Fixed 2 mm (h5) pins carry the gears of a small servo, and their ends stand in glass-filled nylon mouldings. A bush is wanted between pin and nylon at three places, 60,000 a year in all.

Measured from the nylon's face: the seat is 3.16 ± 0.04 mm in diameter and 1.42 mm deep at the shallowest place. Its mouth is wider by 0.15 mm a side and tapers to size over the first 0.3 mm. The gear's end face runs 0.4 mm in front of it and may push against the bush. The pin is pushed in by hand from the gear's side. The worst bush carries 140 N sideways at stall. Grease is present.

Of a shank 1.4 mm long, the seat's taper takes 0.3 mm and the shank's own chamfer 0.15 mm, so 0.95 mm bears on the nylon. On that length a bare 2 mm pin would press with 140 / (2 × 0.95) = 74 MPa. A 3.2 mm shank brings that down to 140 / (3.2 × 0.95) = 46 MPa, less than half of the 100 MPa or so at which damp PA6 with 30% glass breaks.

Brass C360 turns quickly from bar and makes a good greased thrust face. The shank is turned 0.04 mm larger than its seat's middle size. Left plain, at 3.2 mm, it would have no bite in the largest seat, which is 3.2 mm too. So a knurl is rolled on it, 3.26 ± 0.02 mm over its ridges, which gives 0.04 to 0.16 mm of bite on the diameter. A flange of 4.2 × 0.3 mm stops it at the right depth, takes the gear's thrust and leaves 0.1 mm of end play.

The bore is reamed to 2.0 H7, which gives the h5 pin a push fit. Its mouth on the flange side has a 0.3 mm chamfer, because the pin enters there. A 0.15 mm chamfer on the shank's end starts it in the seat.

The model, in build123d:

```python
"""Pin bush. The flange, from z = 0, takes the gear's thrust, and the nylon's face is z = 0.3; the knurled shank is drawn plain, at its size over the ridges."""

from build123d import *

LEAD_IN = 0.3
PIN_D = 2.0
EDGE = 0.15  # chamfer where a wall is too thin for the full lead-in
BUSH_KNURL_D, BUSH_LENGTH, BUSH_FLANGE_D, BUSH_FLANGE = 3.26, 1.4, 4.2, 0.3  # the knurl, within 0.02 each way, bites in the largest seat too


def turned(points, x=0.0):
    """The solid that a half section of (radius, z) points sweeps about an upright axis at x."""
    with BuildPart(mode=Mode.PRIVATE) as solid:
        with BuildSketch(Plane.XZ):
            Polygon(*[(x + r, z) for r, z in points], align=None)
        revolve(axis=Axis((x, 0, 0), (0, 0, 1)))
    return solid.part


def bore(d, length, lower=EDGE, upper=EDGE):
    """A through hole from z = 0, chamfered at both mouths."""
    r = d / 2
    return turned([(0, 0), (r + lower, 0), (r, lower), (r, length - upper), (r + upper, length), (0, length)])


top = BUSH_FLANGE + BUSH_LENGTH
with BuildPart() as bush:
    add(turned([(0, 0), (BUSH_FLANGE_D / 2, 0), (BUSH_FLANGE_D / 2, BUSH_FLANGE), (BUSH_KNURL_D / 2, BUSH_FLANGE), (BUSH_KNURL_D / 2, top - EDGE), (BUSH_KNURL_D / 2 - EDGE, top), (0, top)]))
    add(bore(PIN_D, top, lower=LEAD_IN), mode=Mode.SUBTRACT)

result = bush.part
```
